Three upright-edged copper bars, each 30 mm high and 10 mm thick, run side by side at 400 V through a charger cabinet, and this piece must hold them apart when a 25 kA short circuit drives a bar up or down with about 2.5 kN. Measured from the lower of its two M6 fixing threads, the bars' centres lie 107, 152 and 197 mm up on the same upright line and the second thread 245 mm up; the threads are in earthed steel rails 40 mm high, and a mounting plate's edge stands 22 mm to one side of the line. Two serve each charger, 1,000 a year.

The piece has to be strong and insulating at once, and must not soften when a fault heats the bars. Glass-polyester laminate GPO-3 does this, and 10 mm sheet is routed to shape without a mould.

Each bar passes through its own window, 30.6 mm high, so it has only 0.3 mm to move before the laminate stops it. Across, the window is 18 mm, which leaves 4 mm beside each flat of the bar; the window's rounded corners let a square-edged bar shift 1.5 mm to either side while it is threaded in.

Between windows stand webs 14.4 mm high. Under 2.5 kN over the 18 mm span, a web taken as simply supported bends at about 33 MPa. The 40 mm width leaves 11 mm beside each window and 2 mm to the plate's edge.

Two 7 mm holes take the M6 bolts. The window corners have a 4 mm radius, which the 6 mm cutter can follow.

CAD program (OpenSCAD, mm):

```openscad
// Feeder brace. Holds the three feeder bars apart in a short circuit.
// y is the height above the ground: the lower fixing thread lies at y = 173. x = 0 is the upright line through the threads.

$fn = 96;

SHEET = 2;
LOWER_DECK_Z = 440;
CROSS_H = 40;
LOW_RAILS_Z = [173, LOWER_DECK_Z - SHEET - CROSS_H / 2];
LOW_PANEL_Z = [161, 429];
AC_Z = 325;
POLE_PITCH = 45;
AC_BAR_W = 30;
AC_BAR_T = 10;
POLES_Z = [for (k = [1, 0, -1]) AC_Z + k * POLE_PITCH];
BRACE_W = 40;
BRACE_T = 10;
BRACE_WINDOW = [AC_BAR_T + 8, AC_BAR_W + 0.6, 4];  // width, height, corner radius

// Round holes.
module drill(spots, d) {
    for (spot = spots)
        translate(spot) circle(d = d);
}

module rounded(w, h, r) {
    offset(r = r) square([w - 2 * r, h - 2 * r], center = true);
}

// Rectangular openings.
module windows(spots, w, h, r = 2) {
    for (spot = spots)
        translate(spot) rounded(w, h, r);
}

module brace() {
    linear_extrude(height = BRACE_T)
        difference() {
            translate([0, (LOW_PANEL_Z[0] + LOW_PANEL_Z[1]) / 2])
                rounded(BRACE_W, LOW_PANEL_Z[1] - LOW_PANEL_Z[0], 3);
            windows([for (z = POLES_Z) [0, z]], BRACE_WINDOW[0], BRACE_WINDOW[1], BRACE_WINDOW[2]);
            drill([for (z = LOW_RAILS_Z) [0, z]], 7);
        }
}

brace();
```
